- Clamps an aluminium piston to a steel stem and seals the hole between two air chambers.
- Datum: the underside of the head.
- Piston: counterbore 14 across and 4.5 deep for the head, then an 8.5 mm hole through 2.5 mm of metal.
- Stem: M8 thread starting 2.5 below the datum, 13.5 deep.
- Seal: O-ring 11.5 x 1.5 against the counterbore.
- Nothing may stand above the piston's face.
- Load: 1,750 N of pull at every closing, once a second. Tightened to 10 N m with a 5 mm hex key, with threadlocker in the stem's thread; a dealer must be able to undo it.
- Compressed air, -10 to 60 °C. Quantity: 2,000 a year.

A stock M8 screw has no groove for an O-ring, so this bolt is turned from cold-drawn stainless 303 with at least 400 MPa proof stress. The steel machines freely and stands moist air.

At 10 N m the preload is about 10 / (0.2 x 0.008) = 6.2 kN, well above the 1,750 N that comes and goes. But a bolt that clamps only 2.5 mm of metal hardly stretches, and a few microns of settling take a good part of that preload. Threadlocker therefore keeps it from turning: medium strength, the grade that hand tools undo. The thinnest section is the 6.4 mm relief: 6,200 / 32 = 194 MPa.

An R1 fillet under the head spares the root, and it still ends inside the 8.5 mm hole. The shank is 14 long, which puts 11.5 into the stem.

The head is 13.9 across and 4.5 high, flush with the piston. Its groove, 11.6 at the floor, squeezes the 1.5 mm cord to 1.2. The hex socket is broached only 2.5 deep, over a drilled hole that stops inside the head.

CAD program (FreeCAD, mm):

```python
"""Piston bolt. Origin: under the head. The shank points to -Z."""

import math
import FreeCAD as App
import Part
from FreeCAD import Vector

EDGE = 0.3  # broken edge
DRILL_POINT = 140
HEAD_BORE = 14
HEAD_SEAT = 4.5
BOLT_M, BOLT_L, HEAD_D, HEAD_H = 8, 14, HEAD_BORE - 0.1, HEAD_SEAT  # the head lies flush with the piston
BOLT_RELIEF_D, BOLT_RELIEF_W, BOLT_TIP = 6.4, 2.5, 0.9
BOLT_FILLET = 1  # under the head; it ends inside the piston's hole
SOCKET_AF, SOCKET_DEPTH, SOCKET_DRILLED = 5, 2.5, 2.8  # for an ISO 2936 key
BOLT_RING_AT, BOLT_GROOVE_D = HEAD_H / 2, 11.6
CORD_GROOVE_W = 2


def point_length(d):
    """Length of a drill's point."""
    return d / 2 / math.tan(math.radians(DRILL_POINT / 2))


shank, relief, head, root = BOLT_M / 2, BOLT_RELIEF_D / 2, HEAD_D / 2, BOLT_GROOVE_D / 2
low, high = BOLT_RING_AT - CORD_GROOVE_W / 2, BOLT_RING_AT + CORD_GROOVE_W / 2

shank_side = Part.makePolygon([Vector(x, 0, z) for x, z in (
    (0, -BOLT_L), (shank - BOLT_TIP, -BOLT_L), (shank, BOLT_TIP - BOLT_L), (shank, -BOLT_RELIEF_W), (relief, -BOLT_RELIEF_W),
    (relief, -BOLT_FILLET))])
bend = BOLT_FILLET * (1 - math.sqrt(0.5))
under_head = Part.Arc(Vector(relief, 0, -BOLT_FILLET), Vector(relief + bend, 0, -bend), Vector(relief + BOLT_FILLET, 0, 0)).toShape()
head_side = Part.makePolygon([Vector(x, 0, z) for x, z in (
    (relief + BOLT_FILLET, 0), (head - EDGE, 0), (head, EDGE), (head, low), (root, low), (root, high), (head, high),
    (head, HEAD_H - EDGE), (head - EDGE, HEAD_H), (SOCKET_AF / 2, HEAD_H), (SOCKET_AF / 2, HEAD_H - SOCKET_DRILLED),
    (0, HEAD_H - SOCKET_DRILLED - point_length(SOCKET_AF)), (0, -BOLT_L))])
half = Part.Face(Part.Wire(shank_side.Edges + [under_head] + head_side.Edges))
bolt = half.revolve(Vector(0, 0, 0), Vector(0, 0, 1), 360)

corner = SOCKET_AF / 2 / math.cos(math.radians(30))
hexagon = [Vector(corner * math.cos(math.radians(60 * i)), corner * math.sin(math.radians(60 * i)), HEAD_H) for i in range(6)]
socket = Part.Face(Part.makePolygon(hexagon + hexagon[:1])).extrude(Vector(0, 0, -SOCKET_DEPTH))
bolt = bolt.cut(socket).removeSplitter()

result = bolt
Part.show(result)
```
